- Folding grip by which one person lifts one end of a 26.5 kg instrument; 600 a year.
- Datum: the pivot axis, 13 mm out from a flat wall.
- It turns in two forked posts 114 mm apart, each with a slot 8.4 mm wide and a 3 mm pin.
- When the grip stands square to the wall, a ledge in each fork stops whatever reaches past the pivot. The ledge begins 4 mm from the axis towards the wall, and the fork's pocket is 9.2 mm deep from the axis.
- A gloved hand needs 85 mm of straight grip and 45 mm between grip and wall.
- Load: 270 N upwards at the middle of the grip.
- Outdoors, wet; folded, it should lie close to the wall.

Bent rod gives a smooth grip with no joints, and needs no tool of its own. The forks take 8 mm rod with 0.2 mm of play each side. I use 304 stainless, which needs no paint where hands and pins rub.

The legs drop 44 mm from the pivot, so the lifted grip stands 13 + 44 − 4 = 53 mm clear of the wall. Corners bend at 12 mm on the centre line and leave 90 mm of straight grip. Each leg runs 8 mm past the pivot as a tail: long enough to bear on the ledge, and 1.2 mm short of the pocket's floor.

The leg is most loaded at its 3.3 mm pivot hole: 135 N × 44 mm = 5.9 N·m. The hole lies along the bending axis, so it costs little: 134 MPa. The grip's middle takes 270 × 114 / 4 = 7.7 N·m, or 153 MPa. Folded, the bail reaches 17 mm out.

CAD program (CadQuery, mm):

```python
"""Bail."""

import cadquery as cq

HANDLE_SPAN = 114
HANDLE_DROP = 44
HANDLE_D = 8
HANDLE_R = 12
HANDLE_TAIL = 8

y = HANDLE_SPAN / 2

path = (
    cq.Workplane("YZ")
    .moveTo(-y, HANDLE_TAIL)
    .lineTo(-y, -HANDLE_DROP + HANDLE_R)
    .tangentArcPoint((-y + HANDLE_R, -HANDLE_DROP), relative=False)
    .lineTo(y - HANDLE_R, -HANDLE_DROP)
    .tangentArcPoint((y, -HANDLE_DROP + HANDLE_R), relative=False)
    .lineTo(y, HANDLE_TAIL)
)

part = cq.Workplane("XY", origin=(0, -y, HANDLE_TAIL)).circle(HANDLE_D / 2).sweep(path)

pin_holes = cq.Workplane("XZ").circle(3.3 / 2).extrude(HANDLE_SPAN, both=True)

result = part.cut(pin_holes)
```
